In a parallel gripper this link swings one finger and takes the closing force from a screw-driven nut. Zero is its pivot; angles are from the line to the finger.

- Pivot: a fixed 8 mm pin between two cheeks 40.4 mm apart.
- Finger: 27 mm wide, turning on an 8 mm pin 150 mm away.
- Slide block: 27 mm wide, turning on an 8 mm pin 30 mm from the pivot, 109° round on the side away from the guide link.
- Guide link: parallel to yours and 20 mm high. The centrelines come as close as 23 mm.

The link swings from −14° to +51°. Each finger presses with up to 1.2 kN, which puts about 6 kN on the slide block's pin. Grit and rain get in. Two per gripper, 24 a year.

Finger and slide block both sit in the middle, so the link is a fork at each end: two side walls 6.3 mm thick with 27.4 mm between them. Two bridges join the walls, and a window between the bridges saves weight.

The guide link limits the height. At 20 mm, two links 23 mm apart still pass with 3 mm between them.

Bending picks the alloy. Just beyond the lever's root the finger's force makes 1.2 kN × 133 mm = 160 N m. The two walls offer 2 × 6.3 × 20² / 6 = 840 mm³, so the bending stress is 190 N/mm². That is too near the yield of 6061 for a part that gets knocked, so I use 7075-T6. A 6.5 mm fillet eases the lever's inner corner.

The pivot hole is 10 mm and holds a bush in each wall, which turns on the pin. The other two are 7.98 mm and hold their pins tight. At the slide block's pin the walls bear 6,000 / (2 × 6.3 × 8) = 60 N/mm². The link is milled from a block, then its forks are cut.

The pivot turns in grit, under up to about 6 kN. Bare aluminium would bear 60 N/mm² on the steel pin there, and the hole would wear oval. So a bush 8 × 10 × 6 of solid tin bronze is pressed into each wall, and both are reamed in line to 8.03 mm and greased. They bear 6,000 / (2 × 6 × 8) = 62.5 N/mm², which such bronze takes, since the link hardly moves while the finger presses. That leaves 5 mm of aluminium round them.

The part in build123d (millimetres):

```python
"""Drive link."""

import math
from build123d import *

X = Vector(1, 0, 0)
CORNER = 6.5  # inside corners of milled outlines and pockets
JAW_LINK = 150
JAW_LEVER = 30
JAW_LEVER_ANGLE = -109
JAW_LINK_W = 40
JAW_LINK_R = 10
FINGER_W = 27
JAW_PIN_D = 8
JAW_BUSH_D = 10  # the pivot's bronze bushes, whose oversize makes the press
UP = (Align.CENTER, Align.CENTER, Align.MIN)
ADD, CUT = Mode.ADD, Mode.SUBTRACT


def polar(r, angle):
    return r * math.cos(math.radians(angle)), r * math.sin(math.radians(angle))


def across(x):
    """Sketch plane with (y, z), looking along +x."""
    return Plane.YZ.offset(x)


def level(z):
    return Plane.XY.offset(z)


def outline(points):
    """A polygon; a third number rounds that corner, or chamfers it if it is negative."""
    with BuildSketch(mode=Mode.PRIVATE) as sketch:
        flat = [p[:2] for p in points]
        area = sum(a[0] * b[1] - a[1] * b[0] for a, b in zip(flat, flat[1:] + flat[:1]))
        Polygon(*(flat if area > 0 else flat[::-1]), align=None)
        for u, v, size in (p for p in points if len(p) > 2 and p[2]):
            corner = sketch.vertices().sort_by_distance((u, v, 0))[0]
            fillet(corner, size) if size > 0 else chamfer(corner, -size)
    return sketch.sketch


def panel(u0, u1, v0, v1, r=0):
    return outline([(u0, v0, r), (u1, v0, r), (u1, v1, r), (u0, v1, r)])


def lobes(*discs):
    """The outline of a band drawn tight round discs (u, v, r), given counter-clockwise."""
    with BuildSketch(mode=Mode.PRIVATE) as sketch:
        touches = []
        for (u0, v0, r0), (u1, v1, r1) in zip(discs, discs[1:] + discs[:1]):
            normal = math.degrees(math.atan2(v1 - v0, u1 - u0) - math.acos((r0 - r1) / math.hypot(u1 - u0, v1 - v0)))
            touches += [Vector(u0, v0) + polar(r0, normal), Vector(u1, v1) + polar(r1, normal)]
        with BuildLine():
            for k in range(0, len(touches), 2):
                straight = Line(touches[k], touches[k + 1])
                TangentArc(touches[k + 1], touches[(k + 2) % len(touches)], tangent=straight % 1)
        make_face()
    return sketch.sketch


def prism(plane, sketch, amount, mode=ADD):
    extrude(plane * sketch, amount, dir=plane.z_dir, mode=mode)


def toward(at, way):
    """A place whose z axis points along way."""
    return Plane(Vector(at), z_dir=way).location


def rounds(points, way, d, length, mode=ADD):
    with Locations(*(toward(p, way) for p in points)):
        Cylinder(d / 2, length, align=UP, mode=mode)


def holes(points, way, d, depth):
    rounds(points, way, d, depth, CUT)


LEVER_PIN = polar(JAW_LEVER, JAW_LEVER_ANGLE)
PIN_TIGHT = JAW_PIN_D - 0.02


def jaw_link(lever):
    half, fork = JAW_LINK_W / 2, FINGER_W / 2 + 0.2
    with BuildSketch(across(-half)) as side:
        add(lobes((0, 0, JAW_LINK_R), (JAW_LINK, 0, JAW_LINK_R)))
        if lever:
            add(lobes((0, 0, JAW_LINK_R), (*LEVER_PIN, 8)))
            fillet(side.sketch_local.vertices().sort_by_distance((JAW_LINK_R, -JAW_LINK_R, 0))[0], CORNER)
    extrude(side.sketch, JAW_LINK_W)
    prism(level(-JAW_LINK), panel(-fork, fork, JAW_LINK - 32, JAW_LINK + 20, CORNER), 2 * JAW_LINK, CUT)
    if lever:
        prism(level(-JAW_LINK), panel(-fork, fork, -30, 22, CORNER), 2 * JAW_LINK, CUT)
    prism(level(-JAW_LINK), panel(-fork, fork, 36, JAW_LINK - 46, CORNER), 2 * JAW_LINK, CUT)
    holes([(-half, 0, 0)], X, JAW_BUSH_D, JAW_LINK_W)  # the bushes are reamed in line to 8.03 once they are in
    holes([(-half, JAW_LINK, 0)] + [(-half, *LEVER_PIN)] * lever, X, PIN_TIGHT, JAW_LINK_W)


with BuildPart() as link:
    jaw_link(True)

result = link.part
```
